Each moving flipper of a greeting robot needs a bracket that holds its drive to the frame. One design must serve both sides, 120 a year. Two 20 mm posts stand one behind the other, with outer faces 170 mm apart. Taking the lower M5 screw on the posts' centre line as datum, the second screw is 50 mm higher. The posts also have 4 mm cross holes for pins, 15 mm below the datum and 75 mm above it. The flipper's shaft crosses the mounting face 87.5 mm outboard and 35.6 mm up, and rises outward at 20 degrees. Its bearing housing has a 33 mm pilot and three M4 screws on a 44 mm circle. The gear motor, with a 22 mm pilot and four M3 screws on 28 mm, sits 48 mm below the shaft. A stop block and a home switch share the face. The block has two M4 screws 44 mm apart, 28.5 mm below the shaft. The switch has two M3 screws 16 mm apart, one above the other, with their middle 32 mm in front of the shaft and 6 mm above it. Someone may pull the flipper's tip, 500 mm from the shaft, with 100 N. The tip must hang within 1 mm of its place.

The bracket is a channel: a sloping face for the drive, and two cheeks that run back to the posts' outer faces. It is laser cut from 4 mm 5052 aluminium and needs only two bends, because the 20 degree slope is cut into the cheeks' hole pattern.

A flipper that is pulled forward slips its clutch at 4.5 N m, as far as the stop block. There, 100 N across the tip twists the face with 50 N m in its own plane, where sheet is stiff. Over 170 mm that puts about 290 N on each cheek. An outward pull twists the face between the cheeks instead. At the shaft, the two pilot holes and a screw hole leave only 56 of its 116 mm. In 3 mm sheet the shear there would be 3 × 25 N m / (56 × 3²) mm³ = 149 MPa, and 5052-H32 yields in shear at about 110 MPa. The sheet is therefore 4 mm thick, which brings the shear down to 3 × 25 N m / (56 × 4²) mm³ = 84 MPa.

The brief fixes the mounting face, so the extra millimetre lies on the inner side, where the bearing housing and the gear motor seat. The housing's designer is asked to set its flange 1 mm further in, with a pilot 4 mm long instead of 3, so that the bearings stay where they are. The motor's pinion is fixed 1 mm further out on its shaft.

Screws alone would not hold the angle. In 5.5 mm holes 50 mm apart, M5 screws allow 0.5 / 50 × 500 = 5 mm at the tip. Each cheek therefore has two 4 mm holes, 90 mm apart, for spring pins, drilled after bending in one jig that seats on the face, which sets the tilt, and locates on the shaft's pilot hole. For 1 mm at the tip, the holes of cheek and post may differ by 1 / 500 × 90 = 0.18 mm at most over the 90 mm. If each of the four holes lay within 0.05 mm of its place, they could differ by 0.2 mm, which is 1.11 mm at the tip and just misses. The jig's hardened bushes therefore place each hole within 0.04 mm, and the posts' designer is asked for the same. That leaves 4 × 0.04 = 0.16 mm, or 0.16 / 90 × 500 = 0.89 mm at the tip.

The face is symmetrical front to back and has switch holes at both ends, so one part fits left and right.

The model, in build123d:

```python
"""Shoulder bracket.

The origin lies on the shaft's axis, 42 mm outboard of the face; z runs outward along the shaft, y up the face.
SHOULDER_AT, the posts and the heights of screws and pins are given in the robot's frame: x from its middle, z from the floor.
The lower M5 screw, the brief's datum, is at x = 95, z = 1035 there.
"""

import math
from build123d import *

def sin(degrees):
    return math.sin(math.radians(degrees))


def cos(degrees):
    return math.cos(math.radians(degrees))


def pair(x, *rest):
    """A point and its mirror image across the centre plane."""
    return [(x, *rest), (-x, *rest)]


def four(x, y, *rest):
    """The corners of a centred rectangle."""
    return [*pair(x, -y, *rest), *pair(x, y, *rest)]


SHOULDER_AT, SHOULDER_RISE = (222, 0, 1085), 20
CLEAR = {3: 3.4, 3.5: 3.8, 4: 4.5, 5: 5.5, 6: 6.6}
SHEET = 4  # 3 would yield at the shaft, where the holes leave 56 of the face's 116 mm; bent to the same inside radius
POST = 20
POST_X = 95
POST_Y = 75
FACE_Y_OUT = POST_Y + POST / 2
SHOULDER_SCREW_Z = (1035, 1085)
SHOULDER_PIN_Z, SHOULDER_PIN = (1020, 1110), (4, 18)  # spring pins in holes jig-drilled within 0.04 mm hold the flipper's tip within 0.89 mm
SHOULDER = Plane(SHOULDER_AT, (0, 1, 0), (cos(SHOULDER_RISE), 0, sin(SHOULDER_RISE)))
SHOULDER_MODULE, SHOULDER_TEETH, SHOULDER_PINION = 1.5, 44, 20
SHOULDER_CENTRES = SHOULDER_MODULE * (SHOULDER_TEETH + SHOULDER_PINION) / 2
BRACKET_OUT, BRACKET_UP, BRACKET_DOWN = -42, 42, -74
BRACKET_IN = BRACKET_OUT - SHEET
HOUSING_END = -72
FLAG_SWITCH_X = 32
STOP_BLOCK_Y = -28.5
STOP_BLOCK_HOLES = 44
STOP_LUG = (12, 15.5)
SHOULDER_BEARING, HOUSING_BOLTS, MOTOR_BOLTS = (15, 28, 7, 19.2), 44, 28
HOME_HOLES = 16
SEAT_GRIP = 0.02
HOUSING_FLANGE = 6


def ring_of(diameter, count, start=0):
    """Points on a bolt circle."""
    return [(diameter / 2 * cos(start + 360 * k / count), diameter / 2 * sin(start + 360 * k / count)) for k in range(count)]


def round_holes(d, points):
    with Locations(*points):
        Circle(d / 2, mode=Mode.SUBTRACT)


def square_bend(corner, a, b, length, t=SHEET):
    """A square bend with its inside corner at the point given, whose legs run along a and b."""
    a, b = Vector(a), Vector(b)
    centre, along = Vector(corner) + (a + b) * t, a.cross(b)
    arcs = [Edge.make_three_point_arc(centre - a * r, centre - (a + b).normalized() * r, centre - b * r) for r in (t, 2 * t)]
    ends = [Edge.make_line(arcs[0] @ k, arcs[1] @ k) for k in (0, 1)]
    add(Solid.extrude(Face(Wire(arcs + ends)).moved(Location(-along * length / 2)), along * length))


def round_corners(sketch, points, radius):
    fillet([v for v in sketch.vertices() if any(math.dist((v.X, v.Y), p) < 0.01 for p in points)], radius)


def housing_bolts():
    return ring_of(HOUSING_BOLTS, 3, 90)


def shoulder_motor_bolts():
    return [(x, y - SHOULDER_CENTRES) for x, y in ring_of(MOTOR_BOLTS, 4, 45)]


def flag_switch_holes():
    """A pair for each side of the robot; the home switch takes the pair in front of the shaft."""
    return [(x, STOP_LUG[0] / 2 + y) for x, y in four(FLAG_SWITCH_X, HOME_HOLES / 2)]


def stop_block_bolts():
    return pair(STOP_BLOCK_HOLES / 2, STOP_BLOCK_Y)


def on_cheek(x, z):
    """Where a point of the robot's front view lies on a cheek of the shoulder's bracket."""
    p = SHOULDER.to_local_coords(Vector(x, 0, z))
    return p.Y, p.Z


SEAT_R = (SHOULDER_BEARING[1] - SEAT_GRIP) / 2
SEAT_L = SHOULDER_BEARING[2]
SHOULDER_HOUSING = [(SEAT_R, BRACKET_OUT - SEAT_L), (SEAT_R - 1.5, BRACKET_OUT - SEAT_L), (SEAT_R - 1.5, HOUSING_END + SEAT_L), (SEAT_R, HOUSING_END + SEAT_L),
                    (SEAT_R, HOUSING_END, 0.4), (17.5, HOUSING_END, 0.5), (17.5, BRACKET_IN - HOUSING_FLANGE), (27, BRACKET_IN - HOUSING_FLANGE, 0.5),
                    (27, BRACKET_IN, 0.5), (16.5, BRACKET_IN), (16.5, BRACKET_OUT, 0.4), (SEAT_R, BRACKET_OUT, 0.4)]

root = BRACKET_IN - SHEET
tips = [(BRACKET_UP, root - 16), on_cheek(POST_X - 12, SHOULDER_PIN_Z[1] + 12), on_cheek(POST_X - 12, SHOULDER_PIN_Z[0] - 6), (BRACKET_DOWN, root - 16)]
with BuildPart() as bracket:
    with BuildSketch(Plane.XY.offset(BRACKET_IN)):
        with Locations((0, (BRACKET_UP + BRACKET_DOWN) / 2)):
            Rectangle(2 * (FACE_Y_OUT - SHEET), BRACKET_UP - BRACKET_DOWN)
        round_holes(2 * SHOULDER_HOUSING[-2][0] + 0.2, [(0, 0)])
        round_holes(22.2, [(0, -SHOULDER_CENTRES)])  # the gear motor's pilot
        round_holes(CLEAR[4], housing_bolts() + stop_block_bolts())
        round_holes(CLEAR[3], shoulder_motor_bolts() + flag_switch_holes())
    extrude(amount=SHEET)
    for s in (1, -1):
        square_bend((s * FACE_Y_OUT, (BRACKET_UP + BRACKET_DOWN) / 2, BRACKET_IN), (-s, 0, 0), (0, 0, -1), BRACKET_UP - BRACKET_DOWN)
        with BuildSketch(Plane.YZ.offset(s * FACE_Y_OUT)) as cheek:
            Polygon((BRACKET_DOWN, root), (BRACKET_UP, root), *tips, align=None)
            round_corners(cheek, tips[1:3], 5)
            round_holes(CLEAR[5], [on_cheek(POST_X, z) for z in SHOULDER_SCREW_Z])
            round_holes(SHOULDER_PIN[0], [on_cheek(POST_X, z) for z in SHOULDER_PIN_Z])
            round_holes(44, [(-8, root - 40)])
        extrude(amount=SHEET, dir=(s, 0, 0))

result = bracket.part
```
